A desktop dispensing machine has two hollow columns, and cables run up inside the left one. This part closes a column's open top against dust and dripping glue.
- The column measures 30 x 105 outside, with corners of 1.5 radius.
- Two M4 threads in its top lie 9 off its long centre line, toward the machine's outside, 42 either side of the middle.
- The left and right columns mirror each other, and one part should serve both.
- It is in plain sight at eye level, so it must not overhang or show a raw edge.
- It carries no load and comes off to reach the cables.
- Two a machine, 600 a year.

With no load to carry, a flat sheet is enough. It is cut by laser from 2 mm 5052-H32 to the column's own outline, 30 x 105 mm with 1.5 mm corners, so the edges run flush. Between the screws, 84 mm apart, 2 mm stays flat when they are tightened.

The two 4.5 mm holes lie 9 mm off the long centre line, at ±42. They are symmetrical about the short centre line, so the same cap, turned half round, fits the opposite column. There is no left and right part to mix up.

Tumbling takes the burr off the cut edge, and anodising matches the column. Two button-head screws hold it.

CAD program (FreeCAD, mm):

```python
"""Column cap."""

import FreeCAD as App
import Part
from FreeCAD import Vector

CLEARANCE = {3: 3.4, 4: 4.5, 5: 5.5, 6: 6.6}  # ISO 273 medium

COLUMN_W = 30
COLUMN_D = 105
CAP_T = 2
CAP_HOLES = [Vector(9, y, 0) for y in (-42, 42)]

cap = Part.makeBox(COLUMN_W, COLUMN_D, CAP_T, Vector(-COLUMN_W / 2, -COLUMN_D / 2, 0))
corners = [e for e in cap.Edges if abs(e.CenterOfMass.z - CAP_T / 2) < 1e-6]
cap = cap.makeFillet(1.5, corners)

holes = [Part.makeCylinder(CLEARANCE[4] / 2, CAP_T, spot) for spot in CAP_HOLES]

result = cap.cut(holes)
Part.show(result)
```
